Please cover a toothed-belt drive that swings with its carrier, a rocker on a floor sweeper. No finger may reach the belt.

Datum: x from the large pulley's axis towards the small one, z outward from the rocker's inner face. The chassis wall is at z = -9; along the guard's lower side it ends near x = 140.

- Rocker: outer face at z = 15, up to 28 mm either side of the centre line, ending at x = 232. From x = 163 only z = 9 to 15 is solid, with a motor behind it.
- M5 threads in the rocker, on the centre line at x = 75 and 155, inside the belt loop.
- Large pulley: 99 mm across. Small pulley: 28 mm, at x = 202 ± 4. Both end at z = 45. The belt runs from z = 27.5, and the large pulley's 50 mm hub starts at z = 17.
- A fixed 20 mm bar crosses below. At worst its centre is at x = 100, 51 mm off the centre line.
- The outer cover is at z = 80.

It sees dust and light knocks. Ten a year.

At ten a year a tray with posts is best printed, in PETG. It prints on its flat outer face, so walls and posts rise without support.

The walls are 2.5 mm. The outline has a 55 mm radius round the large pulley, leaving 3 mm inside, and 32 mm round the motor end. It tapers between them: at x = 100 it is 38 mm from the centre line and passes the fixed bar by about 3 mm. A straight 55 mm side would hit it.

The rim reaches back to z = 0, leaving 9 mm to the chassis wall. From x = 160 it stops at z = 15.5, just over the rocker, to make room for the motor.

The tray alone would not keep fingers out: one passes a 9 mm slot, and the belt lies 27.5 mm behind the rim where ISO 13857 asks for 80 mm. On the lower side there is no wall at all behind the rim from about x = 140 to 160. So a back plate is asked of the rocker's designer, as a part of its own: 2 mm aluminium on the rocker's outer face, 1 mm inside the guard's walls and reaching to x = 170, with a 54 mm hole round the large pulley's hub and 5.5 mm holes for the guard's two screws. The drive must not run without it. The rocker covers that hole from behind, and beyond x = 170 it closes the guard itself. The widest gap left is 3.5 mm, at the rocker's end; the belt lies 12 mm behind it, where the standard asks for 2 mm. The posts clamp the plate, and so start at z = 17. It must go on before the large pulley, which doesn't pass its hole.

The outer face is at z = 50, with 2.5 mm inside it to the pulleys. Two 12 mm posts stand on the back plate inside the belt, so long M5 screws clamp solid plastic.

CAD program (CadQuery, mm):

```python
"""Belt guard. A tray over belt, pulleys and drive rocker, on two posts inside the belt; a separate back plate on the rocker stops fingers that pass under its rim."""

import math
import cadquery as cq

CLEAR = {3: 3.4, 4: 4.5, 5: 5.5, 6: 6.6, 8: 9}  # ISO 273 clearance holes
ROCKER_X = 222
ROCKER_T = 15
ROCKER_L = 130
ROCKER_HALF = 28
MOTOR_TRAVEL = 8
GUARD_X, GUARD_WALL, GUARD_R, GUARD_SKIRT, GUARD_POSTS = 272, 2.5, (55, 32), 160, (75, 155)
BACK_T = 2  # the separate back plate, clamped between posts and rocker


def rise(run, degrees):
    return run * math.tan(math.radians(degrees))


BELT_C = 201.96  # distance between the pulleys' axes
TAIL_END = round(BELT_C) + ROCKER_HALF + 2


def guard_outline(inset):
    """It narrows from the large pulley, to clear the fixed bar below, and runs on straight to the motor."""
    (large, small), length = [r - inset for r in GUARD_R], round(BELT_C) + MOTOR_TRAVEL / 2
    turn = math.degrees(math.acos((large - small) / ROCKER_L))
    waist = ROCKER_L + rise(small, (90 - turn) / 2)
    x, y = large * math.cos(math.radians(turn)), large * math.sin(math.radians(turn))
    return (
        cq.Workplane("XY")
        .moveTo(x, y)
        .threePointArc((-large, 0), (x, -y))
        .lineTo(waist, -small)
        .lineTo(length, -small)
        .threePointArc((length + small, 0), (length, small))
        .lineTo(waist, small)
        .close()
    )


top, foot = GUARD_X - ROCKER_X, ROCKER_T + BACK_T  # the posts stand on the back plate
posts = [(x, 0) for x in GUARD_POSTS]

skirt_cut = (
    cq.Workplane("XY")
    .box(2 * TAIL_END - GUARD_SKIRT, 2 * GUARD_R[0], ROCKER_T + 0.5, centered=(False, True, False))
    .translate((GUARD_SKIRT, 0, 0))
)

guard = (
    guard_outline(0).extrude(top)
    .cut(guard_outline(GUARD_WALL).extrude(top - GUARD_WALL))
    .cut(skirt_cut)
    .union(cq.Workplane("XY", origin=(0, 0, foot)).pushPoints(posts).circle(12 / 2).extrude(top - foot))
    .cut(cq.Workplane("XY").pushPoints(posts).circle(CLEAR[5] / 2).extrude(2 * top))
)

result = guard
```
